Design the cover for the top-mounted wiring box of a stainless motor, 3,000 a year. Installers take it off to connect the supply. Sizes are from the centre of the box's rim.

- Rim: 88 mm square outside, corner radius 5 mm.
- Fixing points: four M5 threads in the rim, on a 78 mm square. The screws have washer heads.
- Gasket: rubber, 88 mm square outside with a 70 mm square opening, 2.5 mm thick. The cover must squeeze it to 2 mm all round, also midway between screws.
- Below the rim: leads inside rise to about 7 mm under it. On one side, the top edge of a 22.2 mm conduit hole lies 11.9 mm under it, and the conduit's fitting needs room round that hole.
- Cleaning: daily hosing from any side with acid and caustic. The joint must hold IP56, and no painted metal is allowed.

The gasket has to stay squeezed across 78 mm between screws, where a flat 1.2 mm sheet bends easily. So the edge is turned down into a skirt. A 10 mm strip of flat edge has 10 × 1.2³ / 12 = 1.4 mm⁴ of stiffness; with the skirt it has over 50 mm⁴.

The skirt also shields the joint from the jet. It is 6.5 mm deep overall and ends 3.3 mm below the rim, well above the conduit hole. Inside it measures 90.1 mm, which leaves about 1 mm a side round the box.

304 needs no paint. A laser-cut blank is drawn and embossed in one stroke, then trimmed and pierced, which suits 3,000 a year. The inner bend radius is 2.4 mm, two thicknesses, so that the sheet draws without cracking.

A panel raised by 1 mm stiffens the middle. It starts at 68 mm square, inside the gasket's 70 mm opening, so it takes no flat from the seal.

CAD program (FreeCAD, mm):

```python
"""Lid."""

import math

import FreeCAD as App
import Part
from FreeCAD import Vector

BOX_SCREWS = 78
LID_W, LID_H, LID_T, LID_CORNER, LID_BEND, LID_HOLE, PANEL_W, PANEL_H = 92.5, 6.5, 1.2, 7.5, 3.6, 5.5, 68, 1


def rounded_square(width, radius, z):
    """A square wire with round corners, centred on the z axis."""
    a, c = width / 2, width / 2 - radius
    up = Vector(0, 0, 1)
    return Part.Wire([
        Part.makeCircle(radius, Vector(c, c, z), up, 0, 90),
        Part.makeLine(Vector(c, a, z), Vector(-c, a, z)),
        Part.makeCircle(radius, Vector(-c, c, z), up, 90, 180),
        Part.makeLine(Vector(-a, c, z), Vector(-a, -c, z)),
        Part.makeCircle(radius, Vector(-c, -c, z), up, 180, 270),
        Part.makeLine(Vector(-c, -a, z), Vector(c, -a, z)),
        Part.makeCircle(radius, Vector(c, -c, z), up, 270, 360),
        Part.makeLine(Vector(a, -c, z), Vector(a, c, z)),
    ])


def lid_form(inset):
    """The lid's outer face (inset 0) or inner face (inset LID_T), as a solid; the lid's top lies on z = 0 round its raised panel."""
    outline = rounded_square(LID_W - 2 * inset, LID_CORNER - inset, -inset)
    form = Part.Face(outline).extrude(Vector(0, 0, inset - LID_H))
    top_edges = [e for e in form.Edges if e.CenterOfMass.z > -inset - 0.01]
    form = form.makeFillet(LID_BEND - inset, top_edges)

    slope = PANEL_H * math.tan(math.radians(68))
    panel = Part.makeLoft([
        rounded_square(PANEL_W, 5, -inset),
        rounded_square(PANEL_W - 2 * slope, 5 - slope, -inset + PANEL_H),
    ], True, True)
    return form.fuse(panel).removeSplitter()


lid = lid_form(0).cut(lid_form(LID_T))
holes = [
    Part.makeCylinder(LID_HOLE / 2, LID_H + PANEL_H, Vector(x, y, -LID_H))
    for x in (-BOX_SCREWS / 2, BOX_SCREWS / 2)
    for y in (-BOX_SCREWS / 2, BOX_SCREWS / 2)
]
lid = lid.cut(holes)

result = lid
Part.show(result)
```
